- Job: right-hand beam of a sliding tongue that sets a car-carrying robot to the wheelbase. 20 a year.
- Datum: y = 0 at the guide rail's free end; z above the ground.
- Guide rail on the outer face: 1,560 long, 23 wide, centred at z 75, M6 screws every 60 mm from y 30. It must lie straight and parallel to its partner.
- Root: a tie plate at y 1,575 to 1,590 has an open slot from z 40 to 105; a bulkhead face stands at y 1,640, from z 15 up.
- M8 screws behind the beam at y 1,615, z 46 and 109, need a 14 mm driver.
- Nut plate on the inner face at y 182 to 197.
- Cable duct of 1.5 mm sheet, stitched to the inner face at y 305 to 1,495, z 40 to 58.
- Cover on top at z 105, screwed every 300 mm from y 285.
- Cable saddle underneath at y 1,536, holes 54 apart.
- Cables cross the first 105 mm; stay below z 95 there.
- Bending: 0.82 kN m in the vertical plane, and more for moments in a dip. Outdoors.

Bending sets the section, and the slot and cover fix its height at 65 mm. A 15 mm plate of S355 carries 0.82 kN m at about 90 MPa, taken where a 6.6 mm tooling hole weakens it. That is a quarter of its yield, which leaves room for the dips.

The outline is laser-cut. Welding would pull a finished rail seat out of line, so the seat is milled afterwards: 3 mm deep and 25 mm wide. The rail is set against the seat's lower flank. The seat runs 9 mm past the rail, so the cutter's 8.5 mm corners clear its square end. Five holes along the beam hold it on the mill. The cable duct, a channel 40 mm wide, covers all but the first, so both its walls must be notched there, 18 mm wide and down to z 46, before it is stitched on. A 16 mm spacer round each bolt then stands on the beam itself.

Behind the tie the beam deepens to z 15 for a longer weld on the bulkhead. A 16 mm hole there lets the driver through to the lower screw, and the top edge dips to z 101 for the upper one.

At the free end the top drops to z 92, under the cables. The 26 rail threads go right through.

The model, in OpenSCAD:

```openscad
// Tongue beam. Carries a guide rail on a seat that is milled once the tongue is welded.
// The rail's free end, the brief's y = 0, lies at y = 235 here

$fn = 96;
eps = 0.01;

CLEAR = 15;
SHORTEST = 2100;
PITCH = 0.7;  // ISO metric, M4
DRILL_POINT = 140;
FRAME_X = 225;
PIVOT_Y = 190;
ARM_CORNER = 8.5;
TOOLING_D = 6.6;
CASE_BOLTS = [[-60, 109], [0, 109], [60, 109], [-60, 46], [60, 46]];  // y, z
GUIDE_Z = 75;
GUIDE_RAIL = [23, 22];
GUIDE_L = 1560;
GUIDE_PITCH = 60;
GUIDE_SCREW = 6;
RAIL_SEAT = [3, 25, 1804];  // depth, width, end
BEAM_T = 15;
BEAM_Z = [40, 105];
TONGUE_START = 235;
BEAM_TIP = [340, 92];
BEAM_TOOLING = [for (y = [295 : 345 : 1675]) [y, 55]];  // holes that hold it on the mill
TONGUE_END = SHORTEST - FRAME_X;
ROOT_TIE_Y = 275;
DRIVER_HOLE = 16;
GUIDE_HOLE_Y = [TONGUE_START + GUIDE_PITCH / 2 : GUIDE_PITCH : TONGUE_START + GUIDE_L];
NUT_PLATE_Y = 417;
SADDLE_HOLES = 54;
CROSSING = [186, 329];
TONGUE_SCREW_Y = [520 : 300 : 1720];
TONGUE_SCREW = 4;
TAP_DEPTH = 9;

function xy(c) = [c[0], c[1]];
function unit(v) = v / norm(v);

// The points of an arc of radius r that rounds corner c between its neighbours a and b.
function arc(a, c, b, r) =
    let (
        u = unit(a - c),
        v = unit(b - c),
        half = acos(u * v) / 2,
        centre = c + unit(u + v) * r / sin(half),
        from = c + u * r / tan(half) - centre,
        start = atan2(from[1], from[0]),
        sweep = -sign(cross(u, v)) * (180 - 2 * half),
        steps = ceil($fn * abs(sweep) / 360)
    )
    [for (i = [0 : steps]) centre + r * [cos(start + sweep * i / steps), sin(start + sweep * i / steps)]];

// A polygon; a third number rounds that corner.
module outline(corners) {
    n = len(corners);
    polygon([
        for (i = [0 : n - 1])
            let (c = corners[i])
            each len(c) > 2
                ? arc(xy(corners[(i + n - 1) % n]), xy(c), xy(corners[(i + 1) % n]), c[2])
                : [c]
    ]);
}

// A hole across the whole beam.
module cross_hole(y, z, d)
    translate([0, y, z])
        rotate([0, 90, 0])
            cylinder(d = d, h = BEAM_T + 2 * eps, center = true);

// A blind tapped hole along +z, drilled two pitches deeper.
module tap(m, depth) {
    r = (m - PITCH) / 2;
    bottom = depth + 2 * PITCH;
    rotate_extrude()
        polygon([
            [0, -eps], [m / 2, -eps], [m / 2, depth], [r, depth],
            [r, bottom], [0, bottom + r / tan(DRILL_POINT / 2)]
        ]);
}

// Whole up to the root tie. Behind that it is deeper, and a driver reaches the M8 screws
// behind the beam over it and through it.
module beam_outline() {
    upper = CASE_BOLTS[2][1];
    lower = CASE_BOLTS[4][1];
    root = SHORTEST - ROOT_TIE_Y;
    screws_y = SHORTEST - PIVOT_Y - CASE_BOLTS[2][0];
    top = upper - DRIVER_HOLE / 2;
    difference() {
        outline([
            [TONGUE_START, BEAM_Z[0], 3],
            [root, BEAM_Z[0]],
            [root, CLEAR],
            [TONGUE_END, CLEAR],
            [TONGUE_END, top],
            [screws_y - 5, top, 30],
            [root, BEAM_Z[1]],
            [NUT_PLATE_Y - 7, BEAM_Z[1]],
            BEAM_TIP,
            [TONGUE_START, BEAM_TIP[1], 3]
        ]);
        translate([screws_y, lower])
            circle(d = DRIVER_HOLE);
    }
}

// The guide rail is set down against its lower flank.
module rail_seat_outline() {
    width = RAIL_SEAT[1];
    end = RAIL_SEAT[2];
    low = GUIDE_Z - GUIDE_RAIL[0] / 2;
    start = TONGUE_START - 30;
    outline([
        [start, low],
        [end, low, ARM_CORNER],
        [end, low + width, ARM_CORNER],
        [start, low + width]
    ]);
}

difference() {
    rotate([90, 0, 90])
        linear_extrude(BEAM_T, center = true)
            beam_outline();

    // rail seat
    translate([BEAM_T / 2 - RAIL_SEAT[0], 0, 0])
        rotate([90, 0, 90])
            linear_extrude(RAIL_SEAT[0] + eps)
                rail_seat_outline();

    for (y = GUIDE_HOLE_Y)
        cross_hole(y, GUIDE_Z, GUIDE_SCREW);

    for (p = BEAM_TOOLING)
        cross_hole(p[0], p[1], TOOLING_D);

    for (y = TONGUE_SCREW_Y)
        translate([0, y, BEAM_Z[1]])
            rotate([180, 0, 0])
                tap(TONGUE_SCREW, TAP_DEPTH);

    // saddle screws
    for (side = [-1, 1])
        translate([0, SHORTEST - CROSSING[1] + side * SADDLE_HOLES / 2, BEAM_Z[0]])
            tap(TONGUE_SCREW, TAP_DEPTH);
}
```
